Each jaw of a sack clamp swings about 21° on its own shaft. The jaw's two ribs and two levers are 7.94 mm plates, threaded over the shaft and welded to it.

From the shaft's middle, the ribs' centres are at ±52.5 mm. The levers' are at ±39.4 mm on one jaw and ±14 mm on the other, and one design should serve both. The shaft turns in two flanged bearings with a 20 mm bore. Their inner rings are 28.2 mm outside and reach from 145 to 176 mm each side; set screws in them grip the shaft.

At full air pressure, on the thickest sack, each bearing carries up to 4.2 kN, and 0.91 kN·m passes from the two levers to the two ribs. There are two shafts in a clamp, so 400 a year.

Levers and ribs sit at different places, so the shaft is twisted between them as well as bent. Half the torque, 0.46 kN·m, runs on each side. At Ø34.9 mm that is 54 MPa, with about 137 MPa of bending in the middle. Together they make about 167 MPa, which weldable S355 bears; the endurance of its welds is to be tested.

Bright bar of that size needs no turning over the middle 130 mm, where all plates of either jaw fit with 8.5 mm to spare for the outer weld. From there it tapers to Ø25 mm, as the bending falls toward the bearings.

At 145 mm the taper ends in a shoulder. It is larger than the 20 mm bore and smaller than the ring's 28.2 mm, so it locates the ring and touches nothing else. The journals are Ø19.98 × 31 mm, as long as the rings, with 1 mm chamfers. The bearings' balls run 18.3 mm out from the shoulder, nearer the rings' outer ends, and there the 4.2 kN acts: at the journals' root the bending is 98 MPa, which S355 bears too.

CAD program (CadQuery, mm):

```python
"""Jaw shaft."""

import cadquery as cq

PLATE_5 = 4.76
SHAFT_PLAY = 0.02  # off each seat that slides into its bearing: g6
DECK_W = 366
DECK_T = PLATE_5
SHAFT_BAR = 34.925
SHAFT_MIDDLE = 130
SHAFT_SHOULDER = 25
JOURNAL = 20
UNIT_H = 33.3
SHAFT_HALF, JOURNAL_L = DECK_W / 2 - DECK_T - UNIT_H, 31

journal, end = (JOURNAL - SHAFT_PLAY) / 2, SHAFT_HALF + JOURNAL_L
half = [(0, end), (journal, end), (journal, SHAFT_HALF), (SHAFT_SHOULDER / 2, SHAFT_HALF), (SHAFT_BAR / 2, SHAFT_MIDDLE / 2)]
shaft = (
    cq.Workplane("XZ")
    .polyline([(r, -z) for r, z in half] + half[::-1])
    .close()
    .revolve(360, (0, 0, 0), (0, 1, 0))
    .faces("<Z or >Z")
    .edges()
    .chamfer(1)
)

result = shaft
```
